This piece closes the front of a small camera drone and carries its two headlights. 200,000 a year.

Datum: x from the centre plane, z from the floor, y forward from the front face of the lamp board.

- Behind it: the lamp board, backed by a bulkhead. Two 1.7 x 6 mm screws come through both at x = ±6.8, z = 42 and reach y = 3.9. The nose must clamp the board.
- Lamps on the board at x = ±18.6, z = 40.5; a status light at x = 0, z = 42.3 must be visible from ahead.
- Two round clear lenses, 11.9 mm across with a 1.9 mm rim, in front of the lamps.
- The roof shell ends at y = 1.7, 50 mm high in the middle, 50.8 mm at x = ±14.5 and 45.6 mm at x = ±25.2. The nose continues its surface.
- Below, a tilting camera needs everything under z = 34 free within x = ±14. Its side cheeks reach z = 30.4.
- Light colour, dry use, no load beyond handling.

One piece has to align two lenses, clamp a board and continue the roof. I mould it in light ABS and draw it off forward, so brow and barrels are open at the back and need no slides.

Each barrel starts with an uneven outline that follows the shell and becomes a 13.9 mm round at its mouth. There a seat of 12.0 mm, 2.2 mm deep, takes the lens with 0.05 mm around it. A 10.4 mm bore behind leaves a 0.8 mm shoulder to glue against.

The brow's wall is 0.95 mm, with 2.5 mm fillets where it runs into the barrels. A back edge level at 50.1 mm would lie 0.7 mm below the roof at x = ±13 and leave a visible step, which would run on into the barrels: at x = ±14.5 their own outline is 0.4 mm low. So a crest on each side lifts both edges to 50.8 mm there, and runs out within 2.3 mm ahead of them. It is hollow beneath, which keeps the edge 1.1 mm thick; solid, it would be over 1.7 mm and could sink. Two 3.6 mm bosses end on the board's front face, so the screws pull board and nose together. Their 1.35 mm pilots take 3.9 mm of the 1.7 mm screws, 2.3 mm of it full thread between the lead-in and the screw's point, and a web ties each boss to the brow's floor. A 1.7 mm hole shows the status light.

The model, in build123d:

```python
"""Nose. X and Z are as in the brief, but Y runs backward, and the lamp board's front face is at Y = -57.84."""

import math
from build123d import *

WALL = 0.95
DRAFT = 0.6
BIG_PILOT = 1.35
BIG_BOSS = 3.6
PCB = 0.8
BULKHEAD_Y = -57
NOSE_SCREW = (6.8, 42)
NOSE_SEAM, LAMP, LAMP_FRONT, LAMP_R, LENS_D, LENS_SEAT = -59.6, (18.6, 40.5), -73, 6.95, 12, 2.2
BARREL_ROOT = (7.15, 7.7, 8.6, 9.5, 10.9, 9.7, 8.2, 7.6, 7.4, 7.3, 7.3, 7.2)  # radii at the seam, every 30 degrees from outboard
BROW = [(NOSE_SEAM, 38.6), (NOSE_SEAM, 50.1), (-63.3, 48.3, 5), (-66.3, 45, 1), (-66, 38.9, 0.8)]
STATUS_Z = 42.3
CREST = [(1, 49), (18, 49), (18, 50.05), (14.5, 50.8), (13, 50.8), (1, 50.05)]  # x and z at the seam; its top follows the roof
CUT = Mode.SUBTRACT


def tan(degrees):
    return math.tan(math.radians(degrees))


def polar(r, degrees, centre=(0, 0)):
    return centre[0] + r * math.cos(math.radians(degrees)), centre[1] + r * math.sin(math.radians(degrees))


def rect(u0, u1, v0, v1, r=0):
    return [(u0, v0, r), (u1, v0, r), (u1, v1, r), (u0, v1, r)]


def centred(w, h, at=(0, 0), r=0):
    return rect(at[0] - w / 2, at[0] + w / 2, at[1] - h / 2, at[1] + h / 2, r)


def corners(points):
    """Each corner of an outline of (u, v) or (u, v, radius), with the directions of the sides that meet there."""
    spots = [Vector(p[0], p[1]) for p in points]
    for k, p in enumerate(spots):
        yield p, (p - spots[k - 1]).normalized(), (spots[(k + 1) % len(spots)] - p).normalized(), points[k][2] if len(points[k]) > 2 else 0


def inset(points, d):
    """The outline moved inward by d, its radii following."""
    sense = math.copysign(1, sum(p[0] * q[1] - p[1] * q[0] for p, q in zip(points, [*points[1:], points[0]])))
    out = []
    for p, a, b, r in corners(points):
        q = p + Vector(-a.Y - b.Y, a.X + b.X) * (sense * d / (1 + a.dot(b)))
        out.append((q.X, q.Y, r and max(r - d * math.copysign(1, sense * a.cross(b).Z), 0.2)))
    return out


def spot(axis, u, v, w):
    return {"x": Vector(w, u, v), "y": Vector(u, w, v), "z": Vector(u, v, w)}[axis]


def contour(points, w, axis="z", blend=False):
    """A closed outline across an axis at w. Corners are rounded by their radius, or with blend eased over that length."""
    ends = []
    for p, a, b, r in corners(points):
        turn = math.acos(max(-1, min(1, a.dot(b))))
        back = r if blend else r * math.tan(turn / 2)
        middle = p if blend or not r else p + (b - a).normalized() * (r / math.cos(turn / 2) - r)
        ends.append([spot(axis, q.X, q.Y, w) for q in (p - a * back, middle, p + b * back)])
    edges = []
    for (a, m, b), following in zip(ends, [*ends[1:], ends[0]]):
        if a != b:
            edges.append(Edge.make_bezier(a, m, b) if blend else Edge.make_three_point_arc(a, m, b))
        edges.append(Edge.make_line(b, following[0]))
    return Wire(edges)


def prism(points, w0, w1, draft=0, axis="z"):
    """An outline at w0 extruded to w1; it narrows by the draft, or widens if that is negative."""
    if not draft:
        return Solid.extrude(Face(contour(points, w0, axis)), spot(axis, 0, 0, w1 - w0))
    return Solid.make_loft([contour(points, w0, axis), contour(inset(points, abs(w1 - w0) * tan(draft)), w1, axis)], ruled=True)


def post(at, w0, w1, d, draft=0, axis="z"):
    """A round of diameter d at w0 that runs to w1, narrowing by the draft."""
    base = Plane(spot(axis, *at, w0), z_dir=spot(axis, 0, 0, w1 - w0))
    height = abs(w1 - w0)
    return Solid.make_cone(d / 2, d / 2 - height * tan(draft), height, base) if draft else Solid.make_cylinder(d / 2, height, base)


def spun(profile, at=(0, 0), axis="z"):
    """A profile of (radius, w) revolved about an axis through at."""
    frame = Plane(spot(axis, *at, 0), z_dir=spot(axis, 0, 0, 1))
    return Solid.revolve(Face(contour(profile, 0, "y")), 360, Axis.Z).moved(frame.location)


def pilot(at, mouth, bottom, d, axis="z", draft=DRAFT):
    """A cored hole with a lead-in at its mouth; only a deep one is drafted."""
    way, r = math.copysign(1, bottom - mouth), d / 2
    taper = abs(bottom - mouth) * tan(draft) * (abs(bottom - mouth) > 3.3)
    return spun([(0, mouth), (r + 0.2, mouth), (r, mouth + 0.3 * way), (r - taper, bottom), (0, bottom)], at, axis)


def both(*shapes):
    """Features of the left side, and their mirror images on the right."""
    return [*shapes, *(s.mirror(Plane.YZ) for s in shapes)]


def barrel(wall=0):
    """The left headlight barrel, from the seam to its round mouth."""
    def ring(y, share):
        spots = [polar(LAMP_R + (r - LAMP_R) * share - wall, 30 * k, LAMP) for k, r in enumerate(BARREL_ROOT)]
        return Wire([Edge.make_spline([(x, y, z) for x, z in spots], periodic=True, parameters=list(range(13)))])
    start, end = NOSE_SEAM + 0.2 * bool(wall), LAMP_FRONT + (LENS_SEAT + 1) * bool(wall)
    return Solid.make_loft([ring(start, 1), ring(end, (end - LAMP_FRONT) / (NOSE_SEAM - LAMP_FRONT))], ruled=True)


def brow(wall=0):
    outline = inset(BROW, wall)
    if wall:
        outline = [(NOSE_SEAM + 0.2, BROW[0][1] + wall), (NOSE_SEAM + 0.2, BROW[1][1] - wall), *outline[2:]]
    return prism(outline, -15 - wall, 15 + wall, axis="x")


def crest(wall=0):
    """What lifts the left back edge of brow and barrel to the roof, or the room under it; it sinks into them ahead of the seam."""
    outline = [(x, z - wall) for x, z in CREST]
    return Solid.extrude(Face(contour(outline, NOSE_SEAM + 0.2 * bool(wall), "y")), Vector(0, -3, -2.4))


board = BULKHEAD_Y - PCB - 0.04
with BuildPart() as nose:
    add([brow(), *both(barrel())])
    fillet([e for e in nose.edges() if 8 < abs(e.center().X) < 15 and -67 < e.center().Y < NOSE_SEAM - 0.3 and e.center().Z > BROW[-1][1] - 0.2], 2.5)
    add(both(crest()))
    add([brow(WALL), *both(barrel(WALL), crest(WALL))], mode=CUT)
    add(both(pilot(LAMP, LAMP_FRONT, LAMP_FRONT + LENS_SEAT, LENS_D, "y"), post(LAMP, LAMP_FRONT, LAMP_FRONT + 4, LENS_D - 1.6, axis="y")), mode=CUT)
    add(both(post(NOSE_SCREW, board, -65.5, BIG_BOSS, -DRAFT, "y"), prism(centred(3.2, 2.4, (NOSE_SCREW[0], NOSE_SCREW[1] - 1.6)), NOSE_SEAM, -65.3, -DRAFT, "y")))
    add(both(pilot(NOSE_SCREW, board, board - 6, BIG_PILOT, "y")), mode=CUT)
    add(post((0, STATUS_Z), -68, -64, 1.7, axis="y"), mode=CUT)

result = nose.part
```
